- Job: a springy fender under the sloping tubes of a pool cleaner. It meets steps and walls before the cleaner's disc does, and slides off them.
- Datum: floor under the disc's centre; x forward, z up; all in the middle plane.
- Lower fixing: a slot 12.4 x 5.2 mm, entered at x 86, z 50, running down and back at 45°. There is a level face to catch behind, 28 mm in.
- Upper fixing: the same slot, entered at x 409, z 373, running up and forward at 45°; a square face to catch behind, 12.6 mm in.
- Disc: radius 204.5 mm, with fins up to z 16.4 at radius 160 and z 12.5 at radius 190. It turns and must not be touched.
- Load: 10 N backward at the foremost low point, near x 296, z 59.
- Owners fit and remove it by hand. Largest mouldable length 600 mm. Chlorine and sun; 100,000 a year.

HDPE bends many times without cracking and slides well on tile, so strap, fixings and rubbing points are one moulding. It lies on edge in the mould and is about 513 mm long.

The band is 15 mm wide and 5 mm thick. It dips ahead of the disc and climbs to the upper fixing. If the lower end alone took the 10 N, the moment at the dip would be 10 x 39 = 390 N mm, or about 9 MPa.

Three 29 mm balls at 75 mm pitch stand out from the band and take the rubbing. The first clears the disc's fins by about 3.5 mm. Solid balls would cool slowly and leave sink marks, so each is cored from one side, with a ledge and groove for a plug. Below the ledge the walls are about 4 to 6 mm thick.

Each end is a forked tab, 12 mm wide, with barbs of 0.95 mm a side. In the slot each prong bends in by 0.75 mm, a strain of about 5%, which HDPE takes. The lower barbs lean at 45° to match their level face.

CAD program (CadQuery, mm):

```python
"""Bumper strap."""

import math
import cadquery as cq

rake, axis_z = 45, 32
least_draft = 0.6
play = 0.3
lead_in = 0.5
rib_t, rib_pitch = 2.6, 10
clip_v = 48.3
tab_w, tab_t, tab_tip, barb = 12, 4.8, 7, 0.95
slit_w, slit_angle = 4.6, 2.5
bumper_slit_from = 4.5
mount_slit_from = 19
mount_z = 36
mount_gap = 9.6
mount_clip_u = 72
strap_w = 15
bumper_strap_t = 5
strap_edge = 0.5
manifold_clip_u = 532
ball_r, ball_first, ball_pitch, balls = 14.5, 84, 75, 3  # along the strap
bumper_line = [(190, 19.5, 40), (250, 21, 78), (341, 91, 225)]
bumper_hump, bumper_knee = (96, 29), (503, 18)  # u, radius
well_r, well_floor, well_ledge = 8.8, 4.3, (0.6, 5.5)  # each ball is cored from the far side, and a flush plug closes it
ball_plug_bead = 0.2
ball_plug_bead_z = 7.2
cos_rake, sin_rake = math.cos(math.radians(rake)), math.sin(math.radians(rake))
clip_catch = rib_pitch + rib_t + play
mount_catch_u = (mount_z - mount_gap / 2 - rib_t / 2 - play - axis_z) / sin_rake + clip_v


def side(u, v):
    """The x and z of a place on the tubes."""
    return u * cos_rake - v * sin_rake, axis_z + u * sin_rake + v * cos_rake


def line_through(corners, plane="XY"):
    """Straight lines through the corners, with arcs at those that have a radius."""
    points = [cq.Vector(*c[:2]) for c in corners]
    line = cq.Workplane(plane).moveTo(*corners[0])
    for k, corner in enumerate(corners[1:], 1):
        if len(corner) < 3:
            line = line.lineTo(*corner)
            continue
        point = points[k]
        back, ahead = (points[k - 1] - point).normalized(), (points[k + 1] - point).normalized()
        reach = corner[2] / math.tan(back.getAngle(ahead) / 2)
        first, last = point + back * reach, point + ahead * reach
        line = line.lineTo(first.x, first.y).tangentArcPoint((last.x, last.y), relative=False)
    return line


def slit(slit_from, length, height):
    """The gap between a tab's two prongs, which opens toward their tips."""
    r, spread = slit_w / 2, (length - slit_from) * math.tan(math.radians(slit_angle))
    corners = [(length, r + spread), (slit_from, r, r - 0.3), (slit_from, -r, r - 0.3), (length, -r - spread)]
    return line_through(corners).close().extrude(height).translate((0, 0, -height / 2))


def tab(catch, lean):
    """A strap's tab along X, with its barbs behind the rib or plate at catch; they lean as that does."""
    half = tab_w / 2
    edge = [(-tab_t, half), (catch, half), (catch, half + barb), (catch + 0.6, half + barb), (catch + 5, half), (catch + tab_tip, half - lead_in)]
    corners = edge + [(x, -y) for x, y in edge[::-1]]
    outline = cq.Wire.makePolygon([(x + lean * tab_t, y, -tab_t) for x, y in corners], close=True)
    plan = cq.Solid.extrudeLinear(outline, [], cq.Vector(-lean, 0, 1) * (2 * tab_t))
    # drafted both ways from the parting at y = 0
    end = catch + tab_tip + tab_t
    slab = (
        cq.Workplane("XZ")
        .center((end - 1) / 2, 0)
        .rect(end + 1, tab_t)
        .extrude(half + 2, taper=least_draft)
        .mirror("XZ", union=True)
    )
    return cq.Workplane(obj=plan).intersect(slab)


def strap(path, thick, tabs):
    """A band along the path, thinning toward its edges, with a forked tab (catch, lean, start of the slit) on each end."""
    w, t = strap_w / 2, thick / 2
    section = [(0, t), (w, t - strap_edge), (w, strap_edge - t), (0, -t), (-w, strap_edge - t), (-w, t - strap_edge)]
    body = (
        cq.Workplane(cq.Plane(path.positionAt(0), (0, 1, 0), path.tangentAt(0)))
        .polyline(section)
        .close()
        .sweep(path)
    )
    for (end, way), (catch, lean, slit_from) in zip(((0, -1), (1, 1)), tabs):
        along = path.tangentAt(end) * way
        place = cq.Location(cq.Plane(path.positionAt(end), along, along.cross(cq.Vector(0, 1, 0))))
        body = body.union(tab(catch, lean).val().moved(place))
        body = body.cut(slit(slit_from, catch + tab_tip + tab_t, 2 * tab_t).val().moved(place))
    return body


bumper_from = mount_clip_u + rib_t / 2
bumper_path = line_through([side(bumper_from, -clip_v), (*side(bumper_hump[0], -clip_v), bumper_hump[1]), *bumper_line,
                            (*side(bumper_knee[0], -clip_v), bumper_knee[1]), side(manifold_clip_u - rib_t / 2, -clip_v)], "XZ").wire().val()
bumper_tabs = [(bumper_from - mount_catch_u, cos_rake / sin_rake, mount_slit_from), (clip_catch, 0, bumper_slit_from)]
ball_centres = [bumper_path.positionAt((ball_first + k * ball_pitch) / bumper_path.Length()) for k in range(balls)]


def plug_seat(grip):
    """The side of a ball's plug, or of its seat, from the ledge outward, with a low bead."""
    r, z = well_r + well_ledge[0] + grip, ball_plug_bead_z
    return [(r, z - 0.8), (r + ball_plug_bead, z), (r, z + 0.6), (r + 0.06, ball_r + 1)]


def make_bumper_strap():
    floor = well_floor - ball_r
    well = (
        line_through([(0, floor), (well_r - 0.3, floor, well_r - 1), (well_r, well_ledge[1]), (well_r + well_ledge[0], well_ledge[1]), *plug_seat(0), (0, ball_r + 1)])
        .close()
        .revolve(360, (0, 0), (0, 1))
    )
    ball = cq.Workplane(cq.Plane((0, 0, 0), (0, 0, -1), (0, 1, 0))).sphere(ball_r)
    bumper = strap(bumper_path, bumper_strap_t, bumper_tabs)
    for centre in ball_centres:
        bumper = bumper.union(ball.translate(centre)).cut(well.translate(centre))
    return bumper


result = make_bumper_strap()
```
